Where the 6 mm rod leaves the actuator's housing, a nose closes the hole, holds a bronze liner and backs the front bumper. Take the rod's axis and the housing's front face as datum.

The housing offers a recess 20.6 mm across and 2 mm deep, then an 11 mm bore. Three M1.6 threads lie on a 16.6 mm circle at 30°, 150° and 270°. At 90° the cover's inner face runs 9 mm from the axis. The liner is 8.03 mm outside, 6.4 mm inside and 4.5 mm long, and is pressed in from behind. The bumper ring, 11.2 x 7 mm, begins 6 mm behind the front face and pushes outward with up to 280 N in a crash.

A host plate lies flat on the front face, so nothing may touch it. We make 300 a year.

Spigot and liner seat have to share one axis, so the piece is turned from aluminium in one chucking. Its flat and screw holes are milled afterwards, and it is nickel plated.

The flange is 20 mm across and 1.9 mm thick, which leaves its face 0.1 mm behind the host plate. A 10.9 mm spigot centres it in the 11 mm bore and ends 6 mm behind the front face, where it carries the bumper. The crash load goes to the three screws, 280 / 3 = 93 N each.

The liner seat is 8 mm, with 1.45 mm of wall round it. It stops on a lip of 7 mm bore, so the liner cannot work out forwards, and the rod passes the lip with 0.5 mm all round. A flat 8.9 mm from the axis clears the cover by 0.1 mm. The screw heads sit in 3 mm countersinks, just inside the rim.

The part in FreeCAD (millimetres):

```python
"""Nose flange.

z runs along the rod's axis into the housing, from the flange's own face, 0.1 mm behind the housing's front face; the cover lies toward +y.
"""

import FreeCAD as App
import Part
from FreeCAD import Vector
from math import cos, radians, sin

LEAD_IN = 0.3
M16_CLEAR = 1.8
NOSE_BORE = 11
RECESS_DEPTH = 2
NOSE_D = 20
NOSE_MOUTH = 7
NOSE_SUNK, SPIGOT_L = 0.1, 4  # flange and screw heads stay behind the mounting face
NOSE_T = RECESS_DEPTH - NOSE_SUNK
NOSE_L = NOSE_T + SPIGOT_L
NOSE_FLAT = 8.9  # clears the cover
NOSE_PCD = 16.6
NOSE_SINK = 3
NOSE_SCREWS = [Vector(NOSE_PCD / 2 * cos(radians(a)), NOSE_PCD / 2 * sin(radians(a)), 0) for a in (30, 150, 270)]
SPIGOT_D = NOSE_BORE - 0.1  # centres the nose in the front wall
LINER_D = 8
LINER_L = 4.5


def drill(points, d, depth):
    return [Part.makeCylinder(d / 2, depth, p) for p in points]


def sink(points, d):
    """A 90 degree countersink or lead-in, d across at the face."""
    return [Part.makeCone(d / 2, 0.5, d / 2 - 0.5, p) for p in points]


def slab(x, y, z):
    """A block between two limits on each axis."""
    return Part.makeBox(x[1] - x[0], y[1] - y[0], z[1] - z[0], Vector(x[0], y[0], z[0]))


def turned(profile):
    """Revolves (radius, z) corners about z."""
    points = [Vector(r, 0, z) for r, z in profile]
    face = Part.Face(Part.makePolygon(points + points[:1]))
    return face.revolve(Vector(0, 0, 0), Vector(0, 0, 1), 360)


nose = turned([(NOSE_MOUTH / 2, 0), (NOSE_D / 2, 0), (NOSE_D / 2, NOSE_T), (SPIGOT_D / 2, NOSE_T), (SPIGOT_D / 2, NOSE_L - LEAD_IN),
               (SPIGOT_D / 2 - LEAD_IN, NOSE_L), (LINER_D / 2 + LEAD_IN, NOSE_L), (LINER_D / 2, NOSE_L - LEAD_IN),
               (LINER_D / 2, NOSE_L - LINER_L), (NOSE_MOUTH / 2, NOSE_L - LINER_L)])
nose = nose.cut(slab((-NOSE_D, NOSE_D), (NOSE_FLAT, NOSE_D), (0, NOSE_L)))
for tool in drill(NOSE_SCREWS, M16_CLEAR, NOSE_T) + sink(NOSE_SCREWS, NOSE_SINK):
    nose = nose.cut(tool)

result = nose.removeSplitter()
Part.show(result)
```
